The lower door rails of a large machine enclosure lie on a long steel beam. Four posts, 2,300 apart, hold that beam off the workshop floor.

Datum: the floor, under the beam's centreline.
- The beam is a steel box 101.6 wide. Its flat underside lies 563.6 up, and the post is welded to it.
- The foot stands on concrete and is anchored there.
- With both doors shut, the most heavily loaded post carries about 3.6 kN, straight down.
- Toward the machine, a deck's edge lies 70 from the centreline. On the outer side a sill panel begins at 75.
- The anchor must be reached from the outer side, before the sill panel is set.
- Coolant may drip on it.
- 32 posts a year.

What is wanted is a short strut with a flat top to weld and a flat foot to anchor. Both can be folded from the same blank as the strut, so each post is a single piece of 4.76 mild steel, laser-cut and bent. It is painted after welding.

The body is a channel 100 wide and 70 deep. Its two side flanges keep the web from bowing under the load. At 70 deep it stays 35 clear of the deck and 40 clear of the sill panel, and the beam overhangs it by about 16 on each side, which leaves room for the weld.

The top and the foot are tabs, 77 wide, folded in from the web. The side flanges stop 11 short of the post's ends, 6.5 clear of the tabs, so that the bends do not meet. As drawn, this makes the post too weak: the load comes down the centreline, 32.6 from the middle of the web, and at each end only a 77 wide strip of web carries it. 3,600 N x 32.6 mm is 117 N m, which on a section modulus of 293 mm³ gives 400 MPa, and mild steel yields at 235. Before any post is made, the side flanges must be lengthened by 11.3 at both ends, to the full 563.6, and notched only over the 11 next to the web, where the bends are; they then stand on the floor and are welded to the beam, and carry the load directly. The channel opens outward. Its foot has one 11 hole for an M10 anchor, 16 from the open edge, where a spanner reaches it.

CAD program (FreeCAD, mm):

```python
"""Sill post."""

import math
import FreeCAD as App
import Part
from FreeCAD import Vector

SHEET = 2.66
PLATE = 4.76
BEAM_H = 152.4
CLEAR = {4: 4.5, 5: 5.5, 6: 6.6, 8: 9, 10: 11, 12: 13.5, 14: 15.5, 16: 17.5, 20: 22, 24: 26, 30: 33}
DOOR_Z = (810, 4460)
DOOR_ROOF_D = 60
CARRIAGE_H = 90
RAIL_H = 26
RAIL_SINK = 22
UP = Vector(0, 0, 1)


def bend_radius(t):
    return 3 if t < 4 else math.ceil(1.25 * t)


def folded(depth, width, t, length):
    """Sheet bent to a channel that is open towards +x, centred on y = 0 and extruded up from z = 0."""
    back, front = depth
    inside = bend_radius(t)
    outside = inside + t
    y_out, y_in = width / 2, width / 2 - t
    x, y = back + outside, width / 2 - outside  # centres of the bends

    def line(x0, y0, x1, y1):
        return Part.makeLine(Vector(x0, y0, 0), Vector(x1, y1, 0))

    section = Part.Wire([
        line(front, y_out, x, y_out),
        Part.makeCircle(outside, Vector(x, y, 0), UP, 90, 180),
        line(back, y, back, -y),
        Part.makeCircle(outside, Vector(x, -y, 0), UP, 180, 270),
        line(x, -y_out, front, -y_out),
        line(front, -y_out, front, -y_in),
        line(front, -y_in, x, -y_in),
        Part.makeCircle(inside, Vector(x, -y, 0), UP, 180, 270),
        line(back + t, -y, back + t, y),
        Part.makeCircle(inside, Vector(x, y, 0), UP, 90, 180),
        line(x, y_in, front, y_in),
        line(front, y_in, front, y_out),
    ])
    return Part.Face(section).extrude(UP * length)


RAIL_BEAM_TOP = (DOOR_Z[0] - CARRIAGE_H + RAIL_SINK - RAIL_H, DOOR_Z[1] + DOOR_ROOF_D - SHEET - CARRIAGE_H + RAIL_SINK - RAIL_H)
depth = (-35, 35)
width = 100
height = RAIL_BEAM_TOP[0] - BEAM_H

relief, front = bend_radius(PLATE) + PLATE + 0.5, depth[1]

# Back and side flanges
sides = folded(depth, width, PLATE, height - 2 * relief)
sides.translate(Vector(0, 0, relief))

# Back, foot and cap
ends = folded(depth, height, PLATE, width - 2 * relief)
ends.Placement = App.Placement(Vector(0, width / 2 - relief, height / 2), App.Rotation(Vector(1, 0, 0), 90))

leg = sides.fuse(ends).removeSplitter()

# Bolt hole in the foot
leg = leg.cut(Part.makeCylinder(CLEAR[10] / 2, PLATE + 2, Vector(front - 16, 0, -1)))

result = leg
Part.show(result)
```
